Inside each roller of a mecanum wheel sits a core that turns on a fixed steel pin and carries a soft tyre. Datum: the roller's middle.

The pin is 2.0 mm across. Fixed plastic faces stand at ±13.55 mm and keep the roller in place; the core may rub on them, the tyre must not. The tyre is moulded round the core afterwards. Outside it is 12 mm across in the middle and 9.2 at ±12.75, where it ends, and it needs at least 1.2 mm of thickness everywhere. The floor can push it along the pin with 14 N, so it must not creep off the core.

The roller carries up to 20 N and turns at up to about 2,500 rpm when the robot spins on the spot at full speed. Nobody will oil it. Room air may be dry or damp. 72,000 a year.

Running dry on steel points to nylon, and 72,000 a year to moulding: PA6. The bore is 2.2 mm. It stays parallel for 15 mm, so the load spreads to 20 / (2 × 15) = 0.7 MPa, and has draft only beyond that. At 2,500 rpm the bore slides at 0.29 m/s. Wear at that speed is to be tested.

The core is 26.4 mm long, which leaves 0.7 mm of end play when dry. Nylon grows in damp air; 1% would take 0.26 mm of that and the roller would still turn.

Outside, it is thickest in the middle, 7.2 mm, and tapers to 6.4 mm where the tyre ends. That thick middle stops the tyre from sliding off, and lets the mould part at the middle. Beyond the tyre a bare collar of 0.45 mm at each end does the rubbing. The bore's mouths are chamfered to lead the pin in.

CAD program (CadQuery, mm):

```python
"""Roller core."""

import math
import cadquery as cq

LEAD_IN, SMALL_CHAMFER = 0.3, 0.2
ROLLER_L = 25.5
CORE_D, CORE_WAIST_D, CORE_L = 6.4, 7.2, 26.4
CORE_BORE, CORE_LAND = 2.2, 15  # the bore runs parallel over this length, and has draft only beyond it
DRAFT, BORE_DRAFT = 1, 0.6  # degrees


def lean(height, degrees=DRAFT):
    """How far a drafted wall moves over its height."""
    return height * math.tan(math.radians(degrees))


collar = (CORE_D / 2 - lean((CORE_L - ROLLER_L) / 2), CORE_L / 2)
mouth = (CORE_BORE / 2 + lean((CORE_L - CORE_LAND) / 2, BORE_DRAFT), CORE_L / 2)

wall = (
    cq.Sketch()
    .polygon([(CORE_BORE / 2, 0), (CORE_WAIST_D / 2, 0), (CORE_D / 2, ROLLER_L / 2),
              collar, mouth, (CORE_BORE / 2, CORE_LAND / 2), (CORE_BORE / 2, 0)])
    .vertices(cq.selectors.NearestToPointSelector((*collar, 0)))
    .chamfer(SMALL_CHAMFER)
    .reset()
    .vertices(cq.selectors.NearestToPointSelector((*mouth, 0)))
    .chamfer(LEAD_IN)
    .reset()
)

core = (
    cq.Workplane("XZ")
    .placeSketch(wall)
    .revolve(360, (0, 0), (0, 1))
    .mirror("XY", union=True)
)

result = core
```
